A robot vacuum cleaner drops its dust, 275 ml or 50 g, into this lift-out bin, through which an infrared beam checks the level at y -14, 11 mm up. From the centre of the well's floor (x left, y rearward), the well has a radius of 72, cut off at x ±62.5 and y -51; air comes up at y -39 through a soft lip round a 58 x 13 duct, and leaves down a motor tower at y 27, 41.6 across at its foot and 17.3 high, with a foam ring 41 by 33 and 3 thick on top. A filter 87 across, centred at y 22, sits 22.1 up, with a 3.2 mm key slot 19.5 ahead of the tower's axis and a skirt of 49.1 inside, sealed by a foam collar 50.6 by 45.6 and 3 high; the cover, its underside 32.4 up with a 3 mm seal, hinges on 2 mm pins at x -60.4, 35.6 up, through eyes 4 mm wide at y ±22.9, and is caught at the left at 35.4. Make 60,000 a year.

The beam and the owner both have to see in, so the bin is clear ABS from a polished mould, with 1.5 mm walls.

A hollow chimney drops over the motor tower with about 0.9 mm round it and carries the filter. A narrow bead inside presses the foam ring by 0.8 mm, and a peg on top keys the filter. The inlet rises 14 mm above the bin's floor, so settled dust doesn't run back, and its flat top gives a flap somewhere to lie.

The latch is a leaf on the left wall, up to 14 mm wide and 22 mm long from root to barb. Bent by 1.5 mm, its 1.7 mm root strains by 1.5 x 1.7 x 1.5 / 22.4² = 0.8%, which suits repeated use. Its edges lean by 3 degrees, where the mould's halves shut on each other.

A flange stiffens the rim, and a bead on it presses the cover's seal. The bin holds about 300 ml gross, but only some 245 with the filter in, which is 30 short of the target. At the brief's heights this part can't make that up. Walls moved out to the cover's edge all round, except at the latch, would add 2.1 mm x 390 mm x 31 mm = 25 ml, 6 of them behind the cover's rim, where little dust gets. An inlet 3 mm lower, just above the beam, would add 3 mm x 1,100 mm² = 3 ml. Both together make 273 ml on paper and 267 in use, and leave no flange and only 0.4 mm between bin and well at the front.

So the need for 275 ml is missed, and the lead engineer has to choose between a taller robot and a smaller bin before the mould is ordered. The taller robot meets the need: the bin's rim, chimney, hinge and latch rise by 3.5 mm, and the motor tower, filter, cover and the robot's lid with them. 3.5 mm x 10,200 mm² between inlet and filter adds 36 ml, which makes 281, and the robot grows from 70 to 73.5 mm. The smaller bin keeps the robot at 70 mm and misses the need: it is full at 245 ml, about 45 g. The model below keeps to the brief's heights, and so holds 245 ml.

The model, in build123d:

```python
"""Dust bin. Heights count from the ground under the robot; the well's floor, from which the brief measures, is at z 27."""

import math
from functools import cache
from build123d import *

THIN = 1.6
DRAFT, FINE_DRAFT, SHUT_DRAFT = 1, 0.6, 3  # the last on edges along which cavity and core shut
THIN_R = THIN / 2
PLAY = 0.2  # running fits of mouldings, on the diameter
DUCT = (58, 13, 3)
DUCT_Y = -39
FAN_Y = 27
TOWER_R, TOWER_Z = 20.5, 44.3
WELL_Z = 27
BIN_PLAN, BIN_WALL, BIN_Z, BIN_FLANGE = (69.1, 57, 48.5), 1.5, 56, 2.6
BIN_COVER_Z = 59.4
SEAL_T, SEAL_PRESS, SEAL_BEAD = 3, 0.8, 0.7  # a narrow bead presses each foam seal
HINGE_X = -60.4
HINGE_Y = 25
HINGE_Z = 62.6
KNUCKLE = (4.2, 4)
LATCH_W = 14
LATCH_Z = (40, 62.4, 65)
LATCH_BARB = 1
RISER_Z = 42.5
CHIMNEY_R = 22.8
CHIMNEY_Z = 49.1
FILTER_KEY = (3, 19.5)
PIN_HOLE = 1.94
CUT, KEEP, ASIDE = Mode.SUBTRACT, Mode.INTERSECT, Mode.PRIVATE
UP = (Align.CENTER, Align.CENTER, Align.MIN)
SIDES = (1, -1)


def lean(height, draft=DRAFT):
    return abs(height) * math.tan(math.radians(draft))


def peg(d, root, tip, draft=DRAFT, mode=Mode.ADD):
    """A round boss or cored hole, d across at its tip and wider by the draft at its root."""
    with Locations(Pos(0, 0, root) * Rot(0 if tip > root else 180, 0, 0)):
        if draft:
            Cone(d / 2 + lean(tip - root, draft), d / 2, abs(tip - root), align=UP, mode=mode)
        else:
            Cylinder(d / 2, abs(tip - root), align=UP, mode=mode)


def bore(d, z0, z1):
    peg(d, z0, z1, 0, CUT)


def tapered(sketch, root, tip, draft=DRAFT):
    """A sketch at the height root, drawn out to tip and narrowing by the draft."""
    solid = Solid.extrude(sketch.face(), (0, 0, abs(tip - root)))
    if draft:
        solid = solid.draft(solid.faces().sort_by(Axis.Z)[1:-1], Plane.XY, draft)
    return Pos(0, 0, root) * (solid if tip > root else solid.mirror(Plane.XY))


def oblong(w, l, r, grow=0):
    with BuildSketch() as plan:
        if r:
            RectangleRounded(w + 2 * grow, l + 2 * grow, r + grow)
        else:
            Rectangle(w + 2 * grow, l + 2 * grow)
    return plan.sketch


def pad(w, l, r, root, tip, draft=DRAFT, mode=Mode.ADD):
    """A block, rib or pocket, w by l with corners r at its tip and wider by the draft at its root."""
    add(tapered(oblong(w, l, r, lean(tip - root, draft)), root, tip, draft), mode=mode)


def level(body, z):
    """The edges that lie at the height z."""
    return [edge for edge in body.edges() if all(abs((edge @ t).Z - z) < 0.001 for t in (0, 0.3, 1))]


def rounded(solid, z, r):
    """The solid with its edges at the height z rounded."""
    return solid.fillet(r, level(solid, z))


def footed(part, z, r, way=1):
    """Each wall, rib or boss of the part as it stands on the level z, with a fillet round its foot; with way -1, as it hangs from it."""
    plate = Solid.make_box(400, 400, 40, Plane((-200, -200, z - 20 - 20 * way)))
    stood = [plate.fuse(solid) for solid in part.solids()]
    return [body.fillet(r, [edge for edge in level(body, z) if edge.length < 399]).cut(plate) for body in stood]


def ring(outer, inner, height):
    with BuildPart() as body:
        with BuildSketch():
            Circle(outer / 2)
            Circle(inner / 2, mode=CUT)
        extrude(amount=height)
    return body.part


def bin_plan(plan, grow=0):
    r, half, front = (size + grow for size in plan)
    with BuildSketch() as outline:
        Circle(r)
        with Locations((0, 50 - front / 2)):
            Rectangle(2 * half, 100 + front, mode=KEEP)
        fillet(outline.vertices(), 10 + grow)
    return outline.sketch


FLAP_HINGE_Y = -42.5
BEAD_Z = BIN_COVER_Z - SEAL_T + SEAL_PRESS
LATCH_X = BIN_PLAN[1] + 4.35  # the arm's outer face, under its barb
BIN_KNUCKLES, COVER_KNUCKLES = ([(HINGE_X, end * (HINGE_Y + way * (KNUCKLE[1] + PLAY) / 2)) for end in SIDES] for way in SIDES)


def knuckles(places, root, hole):
    """The two eyes that one leaf of the cover's hinge has."""
    with BuildPart() as eyes:
        with Locations(*places):
            pad(KNUCKLE[0] - 0.1, KNUCKLE[1] - 0.1, 0, root, HINGE_Z + KNUCKLE[0] / 2, FINE_DRAFT)
        fillet(eyes.edges().filter_by(Axis.Y).group_by(Axis.Z)[-1], KNUCKLE[0] / 2 - 0.1)
        with Locations((HINGE_X, 0, HINGE_Z)):
            Cylinder(hole / 2, 4 * HINGE_Y, rotation=(90, 0, 0), mode=CUT)
    return eyes.part


def latch():
    """A leaf on the bin's left wall: a thumb presses it in, and its barb lets go of the cover's ear."""
    (root, barb, head), wall, parting = LATCH_Z, BIN_PLAN[1], BIN_Z - BIN_WALL
    with BuildPart() as leaf:
        with BuildSketch(Plane.XZ) as side:
            Polygon((wall - 0.5, root - 2), (LATCH_X - 0.3, root - 2), (LATCH_X, barb), (LATCH_X + LATCH_BARB + 0.1, barb),
                    (LATCH_X + LATCH_BARB + 0.1, barb + 0.5), (LATCH_X - 0.45, head), (LATCH_X - 1.35, head), (LATCH_X - 2, root),
                    (wall + 0.8, root), (wall + 0.55, BIN_Z), (wall - 0.5, BIN_Z), align=None)
            fillet(side.vertices().group_by(Axis.Y)[1], 0.7)
        extrude(amount=LATCH_W, both=True)
        with BuildPart(mode=KEEP), Locations((LATCH_X, 0)):
            for tip in (root - 3, head + 1):
                pad(20, LATCH_W - 2 * lean(tip - parting, SHUT_DRAFT), 0, parting, tip, SHUT_DRAFT)
    return leaf.part


@cache
def make_bin():
    floor = WELL_Z + BIN_WALL
    with BuildPart() as tub:
        add(footed(tapered(bin_plan(BIN_PLAN, lean(BIN_Z - WELL_Z)), BIN_Z, WELL_Z), BIN_Z - BIN_WALL, THIN_R, -1))
        extrude(Pos(0, 0, BIN_Z) * bin_plan(BIN_PLAN, BIN_FLANGE), amount=-BIN_WALL)
        with Locations((BIN_PLAN[1] + 3.05, 0)):
            pad(5, LATCH_W + 4, 0, BIN_Z + 1, BIN_Z - 2 * BIN_WALL, 0, CUT)
        add([latch(), knuckles(BIN_KNUCKLES, BIN_Z - BIN_WALL, PIN_HOLE)])
        add(rounded(tapered(bin_plan(BIN_PLAN, lean(BIN_Z + 1 - WELL_Z) - BIN_WALL), BIN_Z + 1, floor), floor, THIN_R), mode=CUT)
        with BuildSketch(Plane.XY.offset(BIN_Z)):
            add(bin_plan(BIN_PLAN, SEAL_BEAD - 0.5))
            add(bin_plan(BIN_PLAN, -0.5), mode=CUT)
        extrude(amount=BEAD_Z - BIN_Z)

        # Inlet riser, and the chimney over the fan motor with a bead for its gasket and a key for the filter
        with BuildPart():
            with BuildPart(mode=ASIDE) as towers:
                with Locations((0, DUCT_Y - 0.1)):
                    pad(DUCT[0] + 5, DUCT[1] + 4.8, 2, floor - 1, RISER_Z)
                with Locations((0, FAN_Y)):
                    peg(2 * CHIMNEY_R, floor - 1, CHIMNEY_Z)
            add(footed(towers.part, floor, THIN_R))
            extrude(Pos(0, 0, WELL_Z) * bin_plan(BIN_PLAN, -0.2), amount=BIN_Z - WELL_Z, mode=KEEP)
        fillet(ShapeList(level(tub, RISER_Z)).sort_by(Axis.Y)[0], THIN_R)
        with BuildPart(mode=CUT) as rooms:
            with Locations((0, DUCT_Y)):
                pad(DUCT[0] + 2, DUCT[1] + 2, DUCT[2] + 1, WELL_Z - 1, RISER_Z - BIN_WALL, FINE_DRAFT)
            with Locations((0, FAN_Y)):
                peg(2 * (CHIMNEY_R - BIN_WALL), WELL_Z - 1, CHIMNEY_Z - BIN_WALL)
                peg(2 * (CHIMNEY_R - BIN_WALL), WELL_Z - 0.1, WELL_Z + 1, 45)  # lead-in, which clears the tower's foot
            fillet(level(rooms, RISER_Z - BIN_WALL) + level(rooms, CHIMNEY_Z - BIN_WALL), THIN_R)
        with Locations((0, FLAP_HINGE_Y + 5.2)):
            pad(DUCT[0] - 2, 9.6, 2, RISER_Z + 1, RISER_Z - 2, mode=CUT)
        with Locations((0, FAN_Y)):
            bore(2 * TOWER_R - 8, TOWER_Z, BIN_Z)
            with Locations((0, 0, TOWER_Z + SEAL_T - SEAL_PRESS)):
                add(ring(2 * TOWER_R - 4 + SEAL_BEAD, 2 * TOWER_R - 4 - SEAL_BEAD, 2))
            with Locations((0, -FILTER_KEY[1])):
                peg(FILTER_KEY[0] - 0.4, CHIMNEY_Z - 0.5, CHIMNEY_Z + 2.5, 3)
    return tub.part


result = make_bin()
```
